Needed: 3,000 hubs a year, each carrying a swivelling tap spout round a fixed 21.5 mm journal and passing water into it. From the hub's mid-height, the journal has a water groove reaching 4.5 mm up and down, and O-rings of 2 mm cord in 18.6 mm grooves at 7.7 mm above and below. The hub is slid on from above, over both rings. At each end a plastic bearing ring enters it with a sleeve 23.4 mm outside and 3 mm long; between the two rings' flanges there is 28.5 mm. The spout is a tube of 20 mm outside and 16 mm inside, square to the journal at mid-height, its end cut to a 26.1 mm saddle and joined permanently. Water is at up to 500 kPa and 80 °C, and the spout brings 18 N·m of bending.

The seals set the bore. At 22 mm the gap over their grooves is 1.7 mm, which squeezes 2 mm cord by 15%. The outside is 26 mm to fit the saddle, and a height of 28 mm leaves 0.5 mm of play.

Sliding on, the 8 mm water port has to cross the upper O-ring, which stands 22.6 mm across when free. A sharp port edge would cut it, so the middle of the bore is relieved to 23 mm, which clears the ring by 0.2 mm a side while the hub is held true. That alone is not enough: on the journal the hub can sit 0.25 mm off centre, and more when tilted, so the edge can still touch the ring. The edge is therefore rounded by 0.3 mm inside the bore, before the tube is brazed on. Cones lead back to 22 mm, at 20° from the relief's ends and at 30° from the bearing seats. Those seats are 23.5 mm wide and 3.2 mm deep, so the bearing flanges rest on the end faces.

The hub is turned from CW617N brass and the port drilled in a jig. Brazing the tube on can pull the bore out of round, so it is reamed afterwards, then the spout is chromed.

The model, in CadQuery:

```python
"""Spout hub. Reamed after brazing."""

import math
import cadquery as cq

LEAD_ANGLE = 30
SLOPE = math.tan(math.radians(LEAD_ANGLE))
SWIVEL_D = 26
SWIVEL_H = 28
HUB_BORE = 22
HUB_PORT, PORT_EDGE_R = 8, 0.3  # rounded inside the bore: off centre, the hub can drag this edge over the upper seal
HUB_RELIEF = [(21, -7.3), (23, -4.5), (23, 4.5), (21, 7.3)]  # clears the upper seal by 0.2 a side while the hub is held true
BEARING_SEAT, BEARING_L = 23.5, 3  # the bearing rings' sleeves carry the spout, so that metal never rubs


def turn(points):
    """Revolves (diameter, height) points, closed to the axis."""
    corners = [(0, points[0][1]), *[(d / 2, z) for d, z in points], (0, points[-1][1])]
    return cq.Workplane("XZ").polyline(corners).close().revolve(360, (0, 0, 0), (0, 1, 0))


end, seat = SWIVEL_H / 2, SWIVEL_H / 2 - BEARING_L - 0.2

# a sleeve's seat, and the seals' lead-in
mouth = turn([(BEARING_SEAT, end), (BEARING_SEAT, seat), (BEARING_SEAT - 4 * SLOPE, seat - 2)])
port = cq.Workplane("YZ").circle(HUB_PORT / 2).extrude(SWIVEL_D)
waterway = turn(HUB_RELIEF).union(port).edges("%BSPLINE").fillet(PORT_EDGE_R)  # relief and port, rounded where they meet

result = (
    cq.Workplane("XY")
    .circle(SWIVEL_D / 2)
    .extrude(end, both=True)
    .faces("<Z or >Z")
    .edges()
    .chamfer(0.2)
    .cut(cq.Workplane("XY").circle(HUB_BORE / 2).extrude(end, both=True))
    .cut(mouth)
    .cut(mouth.mirror("XY"))
    .cut(waterway)
)
```
